Oil and cleaning fluid must stay out of a robot joint where its plastic cap meets the cast housing. The housing's rim is a round wall, 116.2 mm outside and 108 mm inside, cut off by a plane that slants 16°; the cap, held by four screws, leaves a nominal gap of 2.2 mm above it, measured along the joint's axis, inside a skirt that clears the rim by 0.6 mm. The cap's wall tapers, so its face above the gap reaches inward only to a radius of 56.6 mm at the low end of the slant and 55.2 mm at the high end. The joint is opened for service now and then, and 900 seals are used a year.

The cap is a moulding and the screws are few, so the seal has to follow an uneven gap under a light load. Closed-cell foam does that and doesn't soak up liquid. It must be nitrile foam, as EPDM swells in oil. I die-cut it from 3 mm sheet; square to the slanted seam the gap is 2.1 mm, so it is squeezed by about 30%.

A slanted cut through a round wall is an ellipse, longer by 1 / cos 16° = 1.04. The outside is therefore 120.5 × 115.8 mm and the inside 113.6 × 109.2 mm. That keeps the foam 0.2 mm within the rim's outer edge, clear of the skirt, and about 0.6 mm back from the inner edge, so it doesn't hang into the electronics. The strip is still about 3.3 mm wide all round, but the cap presses only on its outer part. Seen along the joint's axis the foam is round, 115.8 mm across, so that part is 57.9 − 56.6 = 1.3 mm wide at the low end of the slant and 57.9 − 55.2 = 2.7 mm at the high end. Only that width seals, so the foam must be centred on the rim before the cap goes on.

The model, in OpenSCAD:

```openscad
// Large gasket.

$fn = 240;

SEAM_TILT = 16;  // the cap's seam rises towards the port
GASKET = 3;

sleeve_r = 58.1;  // above the crease
room_r = 54;

eps = 0.01;

module ellipse(x_radius, y_radius) {
    scale([x_radius, y_radius]) circle(r = 1);
}

module gasket_outline() {
    stretch = 1 / cos(SEAM_TILT);
    difference() {
        ellipse(sleeve_r * stretch - 0.2, sleeve_r - 0.2);
        ellipse((room_r + 0.6) * stretch, room_r + 0.6);
    }
}

linear_extrude(GASKET) gasket_outline();
```
